A drone's flight controller, 1.6 mm thick with 5 mm holes, must float on soft grommets above a power board, and this part sets their distance at each of four M3 screws. The screw ends 14 mm above the power board's top face and takes a washer of 0.5 mm and a locknut of 4 mm, tightened to 0.5 N m, which must hold the power board firmly without crushing the rubber. The grommet has a 4 mm bore, is 7 mm across and has two lips 1.2 mm thick that want a squeeze of 0.2 mm each; supply wires 4.2 mm thick lie on the power board, and 80 of these are used a year.

One nut has two jobs: clamp the lower board hard and the grommet lightly. A stepped sleeve separates them. The nut's force runs through metal to the power board, and the sleeve's height alone sets the squeeze on the rubber.

I turn it from aluminium 7075. The lower part is 7 mm across, as wide as the grommet it supports, and 4.5 mm high. With the 1 mm lip above it, the boards are 5.5 mm apart, which clears the 4.2 mm wires.

The neck is 4 mm across and fills the grommet's bore. It is 3.6 mm long: the 1.6 mm board and two lips squeezed to 1 mm. The total is 8.1 mm, so washer and nut end 1.4 mm below the screw's tip.

The 3.1 mm bore leaves a 0.45 mm wall in the neck. At 0.5 / (0.2 x 0.003) = 830 N it carries 830 / 5.0 = 166 MPa, which a soft aluminium would not stand for long.

The model, in build123d:

```python
"""Stack spacer."""

from build123d import *

BOARD_T = 1.6
SPACER_D, SPACER_L, SPACER_BORE = 7, 4.5, 3.1
STOP_D = 4  # the spacer's neck runs through the grommet: the locknut draws the power board tight through metal, and the flight controller floats
GROMMET_LIP = 1
GROMMET_H = 2 * GROMMET_LIP + BOARD_T


def turned(profile):
    """A half section of (radius, z) points, to be revolved about z."""
    with BuildSketch(Plane.XZ) as section:
        Polygon(*profile, align=None)
    return section.sketch


bore, top = SPACER_BORE / 2, SPACER_L + GROMMET_H
with BuildPart() as spacer:
    revolve(turned([(bore, 0), (SPACER_D / 2, 0), (SPACER_D / 2, SPACER_L), (STOP_D / 2, SPACER_L), (STOP_D / 2, top), (bore, top)]), Axis.Z)

result = spacer.part
```
